The water distributor of our pool cleaner is a PVC chamber, open underneath, that surrounds a suction throat. It needs a permanent, tight lid.

Take the throat's axis and the chamber's open face as datum, in mm. The outer wall's inside follows a radius of 39.5 about the axis and one of 9.5 about a point 67 aft, joined by tangents. The inner wall's chamber side has a radius of 31.5, with two pockets, 8 wide, reaching in to 17.5 from the axis on the left and right. Both walls are about 2.7 thick at the face, with 1° of draft. The chamber is 13 deep, and the pockets' corners have a radius of 3.4 at the face. A post ends flush with the face 48 aft, with a pilot hole for a 4.2 mm screw.

The throat is 57.6 across at the face. Two lobes 13.4 wide reach in to 14.8 from the axis. The lid may narrow this passage by 0.2 at most. An intake funnel, round and 57 across at its top, butts against the lid 3 below the face.

If the jets block, the chamber sees 2.2 bar. Yearly need: 100,000.

At 2.2 bar the lid is pushed off by 0.22 MPa × 3,200 mm², about 700 N. A flat cemented joint would take that in peel, the weakest way to load it. I give the lid two tongues, 6 mm high, one along each wall of the chamber, so that the cement works in shear. The outer tongue alone is about 300 mm long: 700 N over 1,800 mm² is 0.4 MPa.

PVC matches the chamber and cements well to it. The tongues taper from 1.8 to 1.6 mm and follow the walls' draft, with a 0.04 mm gap for the cement.

The plate is 3 mm thick, as the funnel requires. Aft of the throat it would span about 45 mm unsupported, so a 4.5 mm hole there takes a screw into the post. The post's end is cemented to the plate too: it stands in the chamber, and water would otherwise leak out round the screw. The throat opening follows the lobes to within 0.1 mm, so the joint with the throat has no ledge. The underside would have two: the funnel is round, so the lid's lobes lie across the inflow, 13.5 mm wide and 14 mm long, and leaves would catch on them if they were plain flats. So each lobe has three ribs under it, 2 mm thick at the root and 13 mm high, with their edges sloping at 45° from the lobe's tip down toward the funnel's wall. Leaves slide along them into the throat, though a thin stem can still lodge in the 3.7 mm gaps between them. The funnel is pushed up over the ribs, so they stand 0.5 mm clear of it at the plate and 2 mm at their feet, where it is wider. A leaf that lies flat on the funnel's wall can still slip in behind them.

It is injection moulded, with the parting at the glue face.

The model, in FreeCAD:

```python
"""Distributor lid. A plate with a tongue along each wall of the chamber, so that the cement works in shear. Ribs under its two lobes lead leaves into the throat.

The throat's axis stands at x = -26, y = -10, and the chamber's open face lies at z = 41. x runs forward, y to the left and z up into the chamber.
"""

import math
import FreeCAD as App
import Part
from FreeCAD import Vector

DRAFT = 1
CLEAR_D = 4.5
TUBE_X, TUBE_Y, PIPE_X = -26, -10, -93
THROAT_D = 57
DUCT_Z = 41
DUCT_R = 42.5
DUCT_T = 3
COLUMN_D = 25
TONGUE_H, TONGUE_T, GLUE_GAP, STAY_AT = 6, 1.6, 0.04, (-74, TUBE_Y)  # the lid is cemented by two tongues, and screwed to a stay in its widest span
JET_R = 21.5
JET_LOBE_D = 14
RIB_T, RIB_PITCH, RIB_H, RIB_GAP = 2, 5.65, 13, 0.5  # three ribs under each lobe; the gap lets the intake funnel pass over them


def slope(degrees):
    return math.tan(math.radians(degrees))


def polar(r, degrees):
    return Vector(r * math.cos(math.radians(degrees)), r * math.sin(math.radians(degrees)), 0)


def peg(root, tip, d, draft=DRAFT):
    """A round boss or core pin, d across at its root."""
    root, r = Vector(*root), d / 2
    way = Vector(*tip) - root
    if draft:
        return Part.makeCone(r, r - way.Length * slope(draft), way.Length, root, way)
    return Part.makeCylinder(r, way.Length, root, way)


def joined_arcs(arcs):
    """A closed wire of arcs, each given by three points, with lines between them."""
    edges = []
    for arc, following in zip(arcs, arcs[1:] + arcs[:1]):
        edges.append(Part.Arc(*arc).toShape())
        edges.append(Part.LineSegment(arc[2], following[0]).toShape())
    return Part.Wire(edges)


def rectangle(x, y, length, width, z, radius=0):
    corners = []
    for sx, sy, start in ((1, 1, 0), (-1, 1, 90), (-1, -1, 180), (1, -1, 270)):
        centre = Vector(x + sx * (length / 2 - radius), y + sy * (width / 2 - radius), z)
        corners.append((centre, start))
    if radius:
        return joined_arcs([[c + polar(radius, start + k) for k in (0, 45, 90)] for c, start in corners])
    points = [c for c, start in corners]
    return Part.makePolygon(points + points[:1])


def pad(x, y, length, width, z0, z1, radius=0, draft=DRAFT):
    """A rectangular pad, rib or pocket that narrows from z0 toward z1."""
    sections = []
    for z, less in ((z0, 0), (z1, abs(z1 - z0) * slope(draft))):
        sections.append(rectangle(x, y, length - 2 * less, width - 2 * less, z, radius - less if radius else 0))
    return Part.makeLoft(sections, True, True)


def teardrop(a, ra, b, rb, z=0):
    """Two circles and their common tangents."""
    way = math.degrees(math.atan2(b[1] - a[1], b[0] - a[0]))
    spread = math.degrees(math.acos((ra - rb) / math.dist(a, b)))
    return joined_arcs([[Vector(*c, z) + polar(r, way + k) for k in turns] for c, r, turns in ((a, ra, (spread, 180, -spread)), (b, rb, (-spread, 0, spread)))])


JETS = [(TUBE_X, TUBE_Y + side * JET_R) for side in (-1, 1)]


def duct_plan(inset, z):
    return teardrop((TUBE_X, TUBE_Y), DUCT_R - inset, (PIPE_X, TUBE_Y), COLUMN_D / 2 - inset, z)


def duct_block(inset, z0, z1, draft):
    """The duct's plan, drawn in by inset at z0 and narrowing toward z1."""
    return Part.makeLoft([duct_plan(inset, z0), duct_plan(inset + abs(z1 - z0) * slope(draft), z1)], True, True)


def throat(grow, z0, z1, draft):
    """The suction throat, less the two lobes that carry the jets."""
    shape = peg((TUBE_X, TUBE_Y, z0), (TUBE_X, TUBE_Y, z1), THROAT_D + 2 * grow, draft)
    for x, y in JETS:
        width = JET_LOBE_D - 2 * grow
        shape = shape.cut(pad(x, y + math.copysign(20 - width / 2, y - TUBE_Y), width, 40, z0, z1, width / 2 - 0.6, draft=-draft))
    return shape


top, under = DUCT_Z + TONGUE_H, DUCT_Z - DUCT_T

channel = duct_block(DUCT_T + GLUE_GAP + TONGUE_T + 0.2, DUCT_Z, top, -DRAFT)
channel = channel.cut(throat(DUCT_T + GLUE_GAP + TONGUE_T + 0.2, DUCT_Z, top, DRAFT))

tongues = duct_block(DUCT_T + GLUE_GAP, DUCT_Z, top, DRAFT)
tongues = tongues.cut(throat(DUCT_T + GLUE_GAP, DUCT_Z, top, -DRAFT))
tongues = tongues.cut(channel)

# a wedge under each lobe, just inside its outline, parted by two slots and cut to a 45 degree slope
ribs = peg((TUBE_X, TUBE_Y, under), (TUBE_X, TUBE_Y, under - RIB_H), THROAT_D - 2 * RIB_GAP)
ribs = ribs.cut(throat(0.35, under, under - RIB_H, -DRAFT))
for k in (-1, 1):
    ribs = ribs.cut(pad(TUBE_X + k * RIB_PITCH / 2, TUBE_Y, RIB_PITCH - RIB_T, THROAT_D, under, under - RIB_H, draft=-DRAFT))
ribs = ribs.cut(peg((TUBE_X, TUBE_Y, under), (TUBE_X, TUBE_Y, under - RIB_H), 2 * JET_R - JET_LOBE_D, -45))

part = Part.Face(duct_plan(0.3, DUCT_Z)).extrude(Vector(0, 0, -DUCT_T))
part = part.cut(throat(0.25, DUCT_Z - DUCT_T, DUCT_Z, 0))
part = part.multiFuse([tongues, ribs])
part = part.cut(peg((*STAY_AT, DUCT_Z - DUCT_T), (*STAY_AT, DUCT_Z), CLEAR_D, 0))

result = part.removeSplitter()
Part.show(result)
```
